When no camera is fitted, our microscope's upright camera port needs closing against dust and room light. The port ends in a level, flat neck 48 mm across. From its middle rises a male C-mount thread, 25.4 mm in diameter and 4 mm high, around a 21 mm opening.

The cover should go on and off with one hand, without turning, and must not scratch or burr the fine aluminium thread. Nothing pulls on it; the port always points straight up. It gets wiped with 70% ethanol and will be dropped on the floor now and then. Space is free out to 37 mm from the port's axis, where a clamp screw's head begins. Quantity: 400 a year.

Since the port points up, the cap's own weight can hold it: about 21 cm³ of acetal weighs 30 g. It needs no thread or catch, so it simply lifts off.

Acetal is softer than the aluminium thread, stands ethanol and survives a fall. At 400 a year it is turned from black bar, with no mould to make.

A blind bore of 25.6 mm slips over the 25.4 mm thread with 0.1 mm all round. It is 5 mm deep against the thread's 4, so the cap rests flat on the neck and closes the gap to light. The 4 mm floor above is opaque.

The outside is 58 mm, which overhangs the 48 mm neck by 5 mm all round and gives fingertips an edge to lift. Both rims are chamfered 1 mm. Total height is 9 mm.

CAD program (CadQuery, mm):

```python
"""Port cap."""

import cadquery as cq

C_MOUNT = 25.4

bore = cq.Workplane("XY").circle((C_MOUNT + 0.2) / 2).extrude(5)

result = (
    cq.Workplane("XY")
    .circle(58 / 2)
    .extrude(9)
    .edges("%CIRCLE")
    .chamfer(1)
    .cut(bore)
)
```
